Each phase of a 100 A breaker has a strip that bends when its conductor runs hot, and so trips the breaker. Z is measured from the breaker's back, X from the pole's middle.

- It takes heat from a flat, upright conductor 12 mm wide, and can be joined to it between Z 8 and 12. Above Z 23 the conductor is gone.
- A magnet's legs stand round it up to Z 18, 15 mm apart.
- At X 1.5, Z 39.5 it carries an M3 setting screw, reached from outside through the case. The screw must push the trip bar.
- Travel there: 0.8 mm of free gap, then 0.5 mm against 5.3 N, within a temperature rise of 130 K.
- A light coil spring, 4 mm outside and 3.3 mm inside, rests on its inner face at Z 16 and must not wander.
- 120,000 a year.

Travel within 130 K sets the thickness. Joined up to Z 12, the strip has 27.5 mm free to the screw. At 1.2 mm thick it moves about 20 x 10⁻⁶ x 27.5² / 1.2 = 0.013 mm a kelvin. The 1.3 mm of travel takes about 103 K. Pushing with 5.3 N bends the strip back by some 0.16 mm, which costs another 13 K, so it trips at about 116 K.

The strip is 12 mm wide, as wide as the conductor, and passes between the magnet's legs with 1.5 mm a side. It is 36.5 mm long and is blanked along the strip stock, since the bending of bimetal is rated along its rolling direction.

The die also forms the two details. An M3 thread needs more than 1.2 mm of metal, so a collar adds 1 mm on the outer face. A half-sheared pip, 3 mm across and 0.6 mm high, sits inside the coil spring and keeps it in place. Of the bimetal's two layers, the one that expands more lies on the collar's face, toward the conductor. The other way round, the strip would bend away from the trip bar and never trip the breaker, so the stock is ordered with that side marked, and runs through the die with the mark on the side where the collar is drawn up.

CAD program (CadQuery, mm):

```python
"""Bimetal."""

import cadquery as cq

SETTING_AT = (1.5, 39.5)
SETTING_D = 3
BIMETAL_W, BIMETAL_T, BIMETAL_Z, BIMETAL_COLLAR = 12, 1.2, (8, 44.5), 1  # TB 20110 of DIN 1715, welded over its lowest 4: 0.013 mm a kelvin at the screw
BIMETAL_PIP = (3, 0.6)
RIVETS = [(0, 12), (0, 16)]

# The layer that expands more lies at Y 0, on the collar's face; the stock is marked on that side.
strip = (
    cq.Workplane("XZ")
    .center(0, sum(BIMETAL_Z) / 2)
    .rect(BIMETAL_W, BIMETAL_Z[1] - BIMETAL_Z[0])
    .extrude(-BIMETAL_T)
    .edges("|Y")
    .fillet(1)
)

# A collar drawn up from the sheet, and tapped through.
collar = cq.Workplane("XZ").moveTo(*SETTING_AT).circle((SETTING_D + BIMETAL_T) / 2).extrude(BIMETAL_COLLAR)
bore = (
    cq.Workplane("XZ")
    .workplane(offset=BIMETAL_COLLAR)
    .moveTo(*SETTING_AT)
    .circle(SETTING_D / 2)
    .extrude(-(BIMETAL_T + BIMETAL_COLLAR))
)
strip = strip.union(collar).cut(bore)

pip_d, height = BIMETAL_PIP  # half sheared; it locates the coil spring
pip = (
    cq.Workplane("XZ")
    .workplane(offset=-BIMETAL_T)
    .moveTo(*RIVETS[1])
    .circle(pip_d / 2)
    .extrude(-height)
)
recess = cq.Workplane("XZ").moveTo(*RIVETS[1]).circle(pip_d / 2).extrude(-height)
strip = strip.union(pip).cut(recess)

result = strip
```
